This is the fixed base and column of a bench carousel for six pipettes; 20,000 are needed a year. Heights are from the bench. A flanged bush sits on a shoulder at 273.5 mm, its bore 15.7 mm there and narrowing 0.5° a side over 38 mm; above it a knob seats at 314.2 mm, its M5 bolt entering a brass insert 9.5 mm long, for a 6.4 mm hole. Below, a 115 mm ballast disc has its top at 15 mm, and three 3.5 mm tapping screws on a 90 mm circle pass 10 mm above it; a 154 mm cover has its top at 4.5 mm, over six feet on a 136 mm circle, three of them in line with the screws. The knob may be pulled up with 60 N, 15.7 mm off the axis, and the stand is wiped with ethanol and bleach. It must stay within a 180 mm circle and, beyond 20 mm from the axis, below 50 mm under the pipettes.

Base, column and journal are one ABS injection moulding, so no joint can loosen or trap liquid. The wall is 2.5 mm. The column tapers from 32.5 to 23.5 mm, which frees the long core and leaves a 4 mm wide shoulder for the bush.

The journal is 15.5 mm at the shoulder and narrows 0.5° a side like the bush, keeping 0.2 mm of play all the way up. Its end is 11 mm thick, enough for the 9.5 mm insert. Below that, the 60 N pull gives 942/265 + 60/98, or about 4.2 MPa, which is small for ABS.

The base is 160 mm across and domed, so drips run off. Inside, six 1.2 mm ribs, a ring and three screw bosses bear on the ballast. The ribs' outer legs centre the disc with 0.3 mm to spare and stand on the cover directly over the feet, so the weight does not bend the cover.

The part in CadQuery (millimetres):

```python
"""Stand."""

from math import radians, tan
import cadquery as cq

PLACES = 6
DRAFT = 1.5  # walls that have no slope of their own
FINE_DRAFT = 0.5  # ribs, bosses, journal and bores
ROOT_R = 0.5  # inside corners
PLAY = 0.3
INSERT_HOLE = 6.4
INSERT_KNURL = 7.1
SCREWS, SCREW_CIRCLE = 3, 90
SCREW_D = 3.5
SCREW_BOSS_D = 7
PILOT_D = 2.8
PILOT_L = 12
BASE_D, BASE_TOP_D = 160, 153
SKIRT_Z, BASE_EDGE_Z, BASE_EDGE_R = 2, 20, 3
DOME_Z, DOME_R, BLEND_R = 36, 450, 14
COLUMN_D, COLUMN_TOP_D = 32.5, 23.5
STAND_WALL, RIB_T, RING_D = 2.5, 1.2, 46
SHOULDER_Z, SHOULDER_R, JOURNAL_D, LEAD_IN = 273.5, 2.5, 15.5, 0.5
ROOF_T, ROOF_R = 11, 1.5  # the journal's end, round the insert
BALLAST_D, BALLAST_T, BALLAST_Z = 115, 4, 11
FOOT_H = 3
SEAT_H = 0.5
COVER_T = 2
FLANGE_T = 1.5
HUB_L = 38.5
END_PLAY = 0.7
HEAD_Z = SHOULDER_Z + FLANGE_T
KNOB_Z = HEAD_Z + HUB_L + END_PLAY
BALLAST_TOP = BALLAST_Z + BALLAST_T
COVER_Z = FOOT_H - SEAT_H


def lean(height, angle=DRAFT):
    """How far a drafted face moves sideways over a height."""
    return height * tan(radians(angle))


def corner(x, y):
    return cq.selectors.NearestToPointSelector((x, y, 0))


def circles_at(part, z):
    """The round edges at a height, smallest first."""
    return (
        part.edges("%CIRCLE")
        .filter(lambda edge: abs(edge.Center().z - z) < 0.01)
        .sort(lambda edge: edge.radius())
    )


def rib_outline(z_tip, z_root, at=0):
    tip, root = RIB_T / 2, RIB_T / 2 + lean(abs(z_root - z_tip), FINE_DRAFT)
    return [(at - tip, z_tip), (at + tip, z_tip), (at + root, z_root), (at - root, z_root)]


def radial_rib(r_from, r_to, z_tip, z_root):
    return (
        cq.Workplane("YZ", origin=(r_from, 0, 0))
        .polyline(rib_outline(z_tip, z_root))
        .close()
        .extrude(r_to - r_from)
    )


def at_screws(cone):
    """A cone at each screw, standing on the ballast's top."""
    return (
        cq.Workplane("XY", origin=(0, 0, BALLAST_TOP))
        .polarArray(SCREW_CIRCLE / 2, 0, 360, SCREWS)
        .eachpoint(lambda loc: cone.moved(loc), True)
    )


def stand_body():
    """Base, column and journal as one solid."""
    journal_top = JOURNAL_D / 2 - lean(KNOB_Z - SHOULDER_Z, FINE_DRAFT)
    edge, root = (BASE_TOP_D / 2, BASE_EDGE_Z), (COLUMN_D / 2, DOME_Z)
    outline = (
        cq.Workplane("XY")
        .moveTo(*root)
        .radiusArc(edge, DOME_R)
        .lineTo(BASE_D / 2, SKIRT_Z)
        .lineTo(0, SKIRT_Z)
        .lineTo(0, KNOB_Z)
        .lineTo(journal_top, KNOB_Z)
        .lineTo(JOURNAL_D / 2, SHOULDER_Z)
        .lineTo(COLUMN_TOP_D / 2, SHOULDER_Z)
        .close()
        .val()
    )
    section = (
        cq.Sketch()
        .face(outline)
        .vertices(corner(*edge))
        .fillet(BASE_EDGE_R)
        .reset()
        .vertices(corner(*root))
        .fillet(BLEND_R)
        .reset()
    )
    return cq.Workplane("XZ").placeSketch(section).revolve(360, (0, 0, 0), (0, 1, 0))


body = stand_body()

# ring, ribs and bosses bear on the ballast; the ribs' legs centre it and stand on the cover
boss_l = DOME_Z - BALLAST_TOP
ribs = (
    cq.Workplane("XZ")
    .polyline(rib_outline(BALLAST_TOP, DOME_Z, RING_D / 2))
    .close()
    .revolve(360, (0, 0, 0), (0, 1, 0))
)
rib = radial_rib(RING_D / 2, BASE_D / 2, BALLAST_TOP, DOME_Z)
leg = radial_rib(BALLAST_D / 2, BASE_D / 2, COVER_Z + COVER_T, DOME_Z)
for i in range(PLACES):
    angle = i * 360 / PLACES
    ribs = ribs.union(rib.rotate((0, 0, 0), (0, 0, 1), angle))
    ribs = ribs.union(leg.rotate((0, 0, 0), (0, 0, 1), angle))
ribs = (
    ribs.union(at_screws(cq.Solid.makeCone(SCREW_BOSS_D / 2, SCREW_BOSS_D / 2 + lean(boss_l, FINE_DRAFT), boss_l)))
    .cut(cq.Workplane(obj=cq.Solid.makeCone(BALLAST_D / 2 + PLAY + lean(BALLAST_TOP), BALLAST_D / 2 + PLAY, BALLAST_TOP)))
    .intersect(body.translate((0, 0, -STAND_WALL / 2)))
)

stand = body.faces("<Z").shell(-STAND_WALL, kind="intersection")
stand = stand.edges(">Z").chamfer(LEAD_IN)
stand = stand.union(
    cq.Workplane("XY", origin=(0, 0, KNOB_Z - ROOF_T)).circle((JOURNAL_D - STAND_WALL) / 2).extrude(ROOF_T)
)
stand = circles_at(stand, KNOB_Z - ROOF_T).fillet(ROOF_R)
stand = circles_at(stand, SHOULDER_Z)[0].fillet(ROOT_R)
stand = circles_at(stand, SHOULDER_Z - STAND_WALL)[-1].fillet(SHOULDER_R)
stand = stand.union(ribs)

# The screws' pilot holes with their lead-ins, and the insert's seat
stand = (
    stand.cut(at_screws(cq.Solid.makeCone(PILOT_D / 2, PILOT_D / 2 - lean(PILOT_L, FINE_DRAFT), PILOT_L)))
    .cut(at_screws(cq.Solid.makeCone(SCREW_D / 2, 0, SCREW_D)))
    .faces(">Z")
    .workplane(origin=(0, 0, KNOB_Z))
    .cskHole(INSERT_HOLE, INSERT_KNURL, 90, 2 * ROOF_T)
)

result = stand
```
